- Encloses a lead screw, guides its nut and stops it turning, against 0.51 N m.
- Datum: screw axis; motor plate's face z = 0; +x toward a 38 mm motor at x = 37.6.
- Nut: 24.7 mm round, with a flat at x = −10.1. Key 5.6 wide, out to x = 14.9. Fin from y = 5.2 to 9.1, out to x = −18.3, which needs 0.1 mm guidance. Travel z = 23.5 to 133.5.
- Switch board: y = −8 to −6.4, x = −18.6 to −10.4 (−9.8 below z = 8.2); its switches' cases reach y = 3.8, their levers y = 7.7.
- Plate: pilot 25.9 mm, 3 high; tongue 6.6 wide to x = −17.95, 9.2 high, M3 thread in its back at z = 6.5. Two tabs, 12 high, at ±45° about x = 2.5, inner faces 14.65 out, 3.4 mm holes at z = 6.5.
- Cap: like pilot and tongue, entering 10; M3 thread 6.5 below its seat. It adds 9 mm and must end below z = 170.
- 360 yearly.

A cutter cannot reach slots along the inside of a closed tube, so the section is extruded in 6063-T6, although 360 pieces of 158 mm are only 57 m a year.

The section is built round the nut: a 25.2 mm bore, a 6 mm groove for the key, a 4.1 mm slot for the fin and a 2.1 mm slot for the board's edge. The walls are 1.8 mm along the channel's flanks and 2.2 mm at the back, but 1.2 mm behind the two slots. The front is round and ends at x = 17.5, 1.1 mm from the motor. The screw's thrust does not pass through the tube; the nut's fin, which has half the key's play, meets its slot first and presses with only about 30 N. Even at the edge of the 1 mm rib, 1.3 mm out, and on 3 mm of its length, that is 78 MPa, under half of the 170 MPa at which 6063-T6 yields.

Raw extruded faces are too loose for the fits, so both ends are milled: 26 mm seats for the pilots, a flat at x = −18 for the tongues, and two outside flats for the tabs, with M3 threads in nearly 4 mm of wall. Countersunk holes in the back take the tongue screws.

The fin's slot cannot be milled. An extruder's usual ±0.15 mm on its 4.1 mm would leave 0.03 to 0.18 mm on each side of a fixed 3.9 mm fin, up to 0.08 mm more than the brief allows. So the slot of each year's extrusion is measured before the nuts are made, and the nut's designer is asked to have their fins milled 0.2 mm narrower than it, at 3.75 to 4.05 mm. That leaves 0.1 mm on each side.

CAD program (CadQuery, mm):

```python
"""Outer tube."""

import math
import cadquery as cq

CASE_BACK = 20
M3 = 3
M3_CLEAR = 3.4
M3_CSK = 6.8
NUT_BLEND = 1.6
CAM_FACE, CAM_BACK, CAM_TO, CAM_PLAY = 5.2, 9.1, 18.3, 0.1  # the nut's nominal fin; each year's are milled 2 * CAM_PLAY narrower than the measured slot
TUBE_L, TUBE_R, TUBE_X, TUBE_FLAT, TUBE_CORNER = 158, 15, 2.5, 22.4, 1.5
TUBE_BORE, TUBE_WALL, TUBE_BACK_WALL, TUBE_BLEND = 25.2, 1.8, 2.2, 0.5
GROOVE_W, GROOVE_TO = 6, 15.4
SLOTS_TO, STRIP_SLOT_W = 18.8, 2.1  # two slots in the back wall take the nut's fin and one edge of the limit board
RIB_TO, RIB_T, LAND_TO = 16.5, 1, 13  # the fin runs between a rib and a land
TUBE_SCREW_AT = 6.5  # from either end
TUBE_SEAT_D, TONGUE_SEAT, TAB_SEAT, SEAT_OVER = 26, 18, 14.6, 0.5  # every face that meets the plate or cap is milled; the slots stay as extruded
END_FIT = 0.05  # between those faces and the plate or cap
TUBE_PILOT_H = 3
TONGUE_W = 6.6
TONGUE_H = 9.2
TONGUE_BLEND = 2.2
TAB_ANGLE = 45
TAB_T = 2.5
TAB_H = 12
CAP_SPIGOT_L = 10
BOARD_T = 1.6
STRIP_Y = -8
SIDES = (-1, 1)


def polar(radius, angle):
    a = math.radians(angle)
    return radius * math.cos(a), radius * math.sin(a)


TABS = [cq.Plane(origin=(TUBE_X, 0, 0), xDir=(*polar(1, s * TAB_ANGLE + 90), 0), normal=(*polar(1, s * TAB_ANGLE), 0)) for s in SIDES]
BACK = cq.Plane(origin=(-CASE_BACK, 0, 0), xDir=(0, -1, 0), normal=(-1, 0, 0))


def tube_flank(inset=0.0):
    """The tube's slanting side, inset from the outside: its front end, where it meets the round front, and its slope."""
    run = CASE_BACK + TUBE_X
    slope = math.asin(TUBE_R / math.hypot(run, TUBE_FLAT / 2)) - math.atan2(TUBE_FLAT / 2, run)
    x, y = polar(TUBE_R - inset, 90 + math.degrees(slope))
    return (TUBE_X + x, y), math.tan(slope)


def tube_outline():
    (x, y), slope = tube_flank()
    back = -CASE_BACK
    half = y - (x - back) * slope
    return (
        cq.Workplane("XY")
        .moveTo(x, y)
        .lineTo(back, half)
        .lineTo(back, -half)
        .lineTo(x, -y)
        .threePointArc((TUBE_X + TUBE_R, 0), (x, y))
        .close()
        .extrude(TUBE_L)
        .edges("|Z and <X")
        .fillet(TUBE_CORNER)
    )


def tube_channel():
    """The channel with the slots for the nut's fin and for the limit board."""
    (x, y), slope = tube_flank(TUBE_WALL)
    back, front = TUBE_BACK_WALL - CASE_BACK, -TUBE_BORE / 5
    rib, land = CAM_FACE - CAM_PLAY, CAM_BACK + CAM_PLAY
    under, over = (STRIP_Y + (BOARD_T + s * STRIP_SLOT_W) / 2 for s in SIDES)

    def flank(at, side):
        return at, side * (y - (x - at) * slope)

    def blended(edge):
        v = edge.Center()
        return v.x < front - 1 and (abs(v.y) > land - CAM_PLAY or v.x < -CAM_TO and v.y > 0)

    return (
        cq.Workplane("XY")
        .polyline([
            flank(back, -1), flank(front, -1), flank(front, 1), flank(-LAND_TO, 1), (-LAND_TO, land), (-SLOTS_TO, land), (-SLOTS_TO, rib), (-RIB_TO, rib),
            (-RIB_TO, rib - RIB_T), (back, rib - RIB_T), (back, over), (-SLOTS_TO, over), (-SLOTS_TO, under), (back, under),
        ])
        .close()
        .extrude(TUBE_L)
        .edges("|Z")
        .filter(blended)
        .fillet(TUBE_BLEND)
    )


def tube_bore():
    """The nut's bore and the groove for its key."""
    groove = cq.Workplane("XY").rect(GROOVE_TO, GROOVE_W, centered=(False, True)).extrude(TUBE_L)
    return (
        cq.Workplane("XY")
        .circle(TUBE_BORE / 2)
        .extrude(TUBE_L)
        .union(groove)
        .edges("|Z and (not >X)")
        .fillet(NUT_BLEND)
        .edges("|Z and >X")
        .fillet(TUBE_BLEND)
    )


def tongue_room(z, depth):
    """What is milled from the tube's back wall, at both ends, for a tongue to bear on."""
    return (
        cq.Workplane("XY", origin=(0, 0, z))
        .moveTo(-TONGUE_SEAT, 0)
        .rect(TONGUE_SEAT - TUBE_SEAT_D / 4, TONGUE_W + 2 * TONGUE_BLEND + 4 * END_FIT, centered=(False, True))
        .extrude(depth)
        .edges("|Z")
        .fillet(TONGUE_BLEND)
    )


tube = tube_outline().cut(tube_channel()).cut(tube_bore())

for z, way, pilot, tongue in ((0, 1, TUBE_PILOT_H, TONGUE_H), (TUBE_L, -1, CAP_SPIGOT_L, CAP_SPIGOT_L)):  # seats for the plate and the cap
    seat = cq.Workplane("XY", origin=(0, 0, z)).circle(TUBE_SEAT_D / 2).extrude(way * (pilot + SEAT_OVER))
    tube = tube.cut(seat).cut(tongue_room(z, way * (tongue + SEAT_OVER)))

for tab in TABS:
    face = cq.Workplane(tab).workplane(offset=TAB_SEAT)
    tube = (
        tube.cut(face.box(TUBE_R, TAB_H + SEAT_OVER, TAB_T, centered=(True, False, False), combine=False))
        .copyWorkplane(face)
        .pushPoints([(0, TUBE_SCREW_AT)])
        .hole(M3, TUBE_R / 2)
    )

tube = (
    tube.copyWorkplane(cq.Workplane(BACK))
    .pushPoints([(0, TUBE_SCREW_AT), (0, TUBE_L - TUBE_SCREW_AT)])
    .cskHole(M3_CLEAR, M3_CSK, 90, depth=2 * TUBE_BACK_WALL)
)

result = tube
```
